- Carries a soft gripper that closes under 0.6 bar of vacuum, draws its air out and lets it back in at the side, and keeps the fingers' direction within 5° either way. Heights are from the shoulder that presses on the rubber seal.
- Seal: 14 mm across; it stands 0.5 mm above the shoulder's level until squeezed.
- Port below: M10 × 1, threaded from 2 to 8.5 mm down, floor at 10 mm; 2 N m.
- Two opposite M5 hose fittings with 8 mm washers, below the spring.
- Spring: 10 mm outside, 8.8 mm inside, from 8.5 to 28 mm up; coils close at 4.5 mm.
- Fixed sleeve: hexagon bore, 6 mm across flats, from 28 to 45 mm up. The rod slides 13 mm in it and must stop on metal both ways. An M5 nut, 4.7 mm thick, is the stop above.
- No room for hoses above the sleeve.
- 3,000 a year; wiped daily.

Air leaves and enters below the sleeve, so the rod above can be solid. Head and rod are one piece of brass, turned from 12 mm hexagon bar; the rod's six flats are then milled, the ports tapped across in a jig, and the piece nickel plated.

The fittings sit 4.8 mm above the shoulder. Their washers then start at 0.8 mm and pass 0.3 mm over the unsqueezed seal. The hexagon is 8.5 mm long, so the washers stand 0.3 mm over its upper edge, outside the spring. From the nose a stepped hole meets the cross port.

The rod is 5.9 mm across flats. In the 6 mm bore it can turn until a corner meets a flat, about 1.7° either way, well inside 5°. The flats are held to 0.025 mm, closer than the rest, as play here becomes angle.

A seat, 8.2 mm across and 6.5 mm long, centres the spring and stops the sleeve 2 mm before the coils close. At the top a 5 mm stud takes the stop nut.

CAD program (build123d, mm):

```python
"""Side-inlet head. Tapped M5 across for two barbs, and in one with its solid hexagon rod, which ends in a stud for the stop nut."""

import math
from build123d import *

PORT_D = 10
M5_D = 5
M5_DRILL = 4.2
STEM_L, NOSE_L = 50, 10
NOSE_CHAMFER, NOSE_RELIEF_D, NOSE_RELIEF_L = 0.7, 8.6, 2
NOSE_BORE = 6.5
NOSE_FLOOR = 2
DRILL_POINT = 140
HEX_AF, HEX_CHAMFER, HEX_LAND = 12, 30, 0.96  # the corners are turned off to 0.96 of the flats
STRAIGHT_HEX_H = 6.5
TWIN_HEX_H = 3.5
SIDE_HEX_H, SIDE_PORT_Z = 8.5, 4.8
SEAT_D = 8.2
LONG_SEAT_H = 6.5
KEY_AF, KEY_PLAY = 6, 0.1  # the side-inlet stem's rod, once plated, can turn by about 3 degrees
STUD_CHAMFER = 0.5
STUD_RELIEF_D = 4
STUD_RELIEF_L = 1.2
SLEEVE_L = 17
SPRING_L, LONG_SPRING_L = 15, 19.5
STRAIGHT_SLEEVE_Z = STRAIGHT_HEX_H + SPRING_L
TWIN_SLEEVE_Z = TWIN_HEX_H + LONG_SPRING_L
SIDE_SLEEVE_Z = SIDE_HEX_H + LONG_SPRING_L
STRAIGHT_REAR, TWIN_REAR, SIDE_REAR = (z + SLEEVE_L for z in (STRAIGHT_SLEEVE_Z, TWIN_SLEEVE_Z, SIDE_SLEEVE_Z))
ROD_L = LONG_SPRING_L - LONG_SEAT_H + SLEEVE_L
NUT_STUD_L = STEM_L - SIDE_REAR
SIDE_BORES = [(NOSE_BORE, NOSE_L - NOSE_FLOOR), (M5_DRILL, NOSE_L + SIDE_PORT_Z)]
ON_BASE = (Align.CENTER, Align.CENTER, Align.MIN)


def hexagon(af, height, bevelled=(True, True)):
    """A length of hexagon bar on z = 0, its corners on x and turned off below and above."""
    land, reach = HEX_LAND * af / 2, 0.6 * af
    low, high = ((reach - land) * math.tan(math.radians(HEX_CHAMFER)) * cut for cut in bevelled)
    with BuildPart() as bar:
        with BuildSketch():
            RegularPolygon(af / 2, 6, major_radius=False)
        extrude(amount=height)
        with BuildSketch(Plane.XZ):
            Polygon((0, 0), (land, 0), (reach, low), (reach, height - high), (land, height), (0, height), align=None)
        revolve(axis=Axis.Z, mode=Mode.INTERSECT)
    return bar.part


def spigot(d, length, tip, relief_d, relief_l):
    """A male thread that hangs from z = 0, with its relief and lead-in."""
    with BuildPart() as thread:
        with BuildSketch(Plane.XZ):
            Polygon((0, 0), (0, -length), (d / 2 - tip, -length), (d / 2, tip - length), (d / 2, -relief_l),
                    (relief_d / 2, -relief_l), (relief_d / 2, 0), align=None)
        revolve(axis=Axis.Z)
    return thread.part


def stud(length):
    return spigot(M5_D, length, STUD_CHAMFER, STUD_RELIEF_D, STUD_RELIEF_L)


def drilled(d, depth):
    """A drill's hole from z = 0 upward, with its point."""
    with BuildPart() as hole:
        Cylinder(d / 2, depth, align=ON_BASE)
        with Locations((0, 0, depth)):
            Cone(d / 2, 0, d / 2 / math.tan(math.radians(DRILL_POINT / 2)), align=ON_BASE)
    return hole.part


def stem_head(hex_h, seat_h):
    """M10 x 1 nose, hexagon and spring seat."""
    with BuildPart() as head:
        add(hexagon(HEX_AF, hex_h))
        add(spigot(PORT_D, NOSE_L, NOSE_CHAMFER, NOSE_RELIEF_D, NOSE_RELIEF_L))
        with Locations((0, 0, hex_h)):
            Cylinder(SEAT_D / 2, seat_h, align=ON_BASE)
    return head.part


with BuildPart() as head:
    add(stem_head(SIDE_HEX_H, LONG_SEAT_H))
    with Locations((0, 0, -NOSE_L)):
        for d, depth in SIDE_BORES:
            add(drilled(d, depth), mode=Mode.SUBTRACT)
    with Locations((0, 0, SIDE_PORT_Z)):
        Cylinder(M5_D / 2, 2 * HEX_AF, rotation=(90, 0, 0), mode=Mode.SUBTRACT)
    with Locations((0, 0, SIDE_REAR - ROD_L)):
        add(hexagon(KEY_AF - KEY_PLAY, ROD_L, (False, True)))
    with Locations(Location((0, 0, SIDE_REAR), (180, 0, 0))):
        add(stud(NUT_STUD_L))

result = head.part
```
